Close the foot end of a switch box and carry its cover's hinge. The box is a 1.5 mm steel channel, 179 mm wide inside, with sides 147 mm high above the floor. The cover rests on top, so nothing may stand above the sides.

Take the floor's inner face and the channel's centreline as datum. The hinge's fixed leaf lies on your outer face. Its three 5.5 mm holes are 106.5 mm up, at the centreline and 70 mm either side. Its pin is 24 mm above them and its lower edge 8 mm below. The hinge must come off with a screwdriver from outside, with nobody holding a nut inside. An M5 earth stud stands on the inner face, 122.5 mm up and 55 mm off centre, and needs bare metal.

Expect up to 200 N on the hinge. Indoors; 1,500 a year.

The wall must fill a channel end, join three of its faces and hold three hinge screws. I cut it from 1.5 mm DC01 by laser and fold three flanges on the brake, so no die is needed.

It measures 179 x 147 mm over its flanges, the channel's full inside size. The flanges reach 15 mm along the sides and floor, enough lap for spot-welding electrodes. The floor flange is 173 mm wide and the side flanges start 3 mm up, so the bends don't collide at the corners.

Three 6.4 mm holes take M5 clinch nuts, pressed in from inside. They give a thread that 1.5 mm sheet can't, and stay put when the hinge comes off. At 200 N along the wall each screw sees about 67 N. Pulled straight out at the pin, the leaf prises on its lower edge: 200 x 32 / 8 = 800 N, about 267 N a screw. That is only 19 MPa on an M5 thread's 14.2 mm², and it draws the nut against the sheet. The earth stud is welded on, so it needs no hole; its spot is masked when the wall is powder coated.

The model, in CadQuery:

```python
"""Foot wall."""

import cadquery as cq

SHEET = 1.5
CLINCH_M5 = 6.4
LIP = 15
TOP = 191
BOX_W, BACK = 182, 41
FLOOR, CEILING, INSIDE = BACK + SHEET, TOP - SHEET, BOX_W / 2 - SHEET
HINGE_DROP = 24
HINGE_SCREWS = (-70, 0, 70)
HINGE_Z = TOP - LIP - 3

holes = [(y, HINGE_Z - HINGE_DROP) for y in HINGE_SCREWS]
d = CLINCH_M5

h, flange = CEILING - FLOOR, 15
r = SHEET  # inside bend radius
low = (False, True, False)

# wall with its two side flanges
sides = (
    cq.Workplane("XY", origin=(0, 0, 2 * SHEET))
    .box(flange, 2 * INSIDE, h - 2 * SHEET, centered=low)
    .edges("|Z and <X")
    .fillet(r + SHEET)
)
sides_inner = (
    cq.Workplane("XY", origin=(SHEET, 0, 2 * SHEET))
    .box(flange - SHEET, 2 * (INSIDE - SHEET), h - 2 * SHEET, centered=low)
    .edges("|Z and <X")
    .fillet(r)
)

# wall with its bottom flange
bottom = (
    cq.Workplane("XY")
    .box(flange, 2 * (INSIDE - 2 * SHEET), h, centered=low)
    .edges("|Y and <X and <Z")
    .fillet(r + SHEET)
)
bottom_inner = (
    cq.Workplane("XY", origin=(SHEET, 0, SHEET))
    .box(flange - SHEET, 2 * (INSIDE - 2 * SHEET), h - SHEET, centered=low)
    .edges("|Y and <X and <Z")
    .fillet(r)
)

screws = (
    cq.Workplane("YZ")
    .pushPoints([(y, z - FLOOR) for y, z in holes])
    .circle(d / 2)
    .extrude(SHEET)
)

result = sides.cut(sides_inner).union(bottom.cut(bottom_inner)).cut(screws)
```
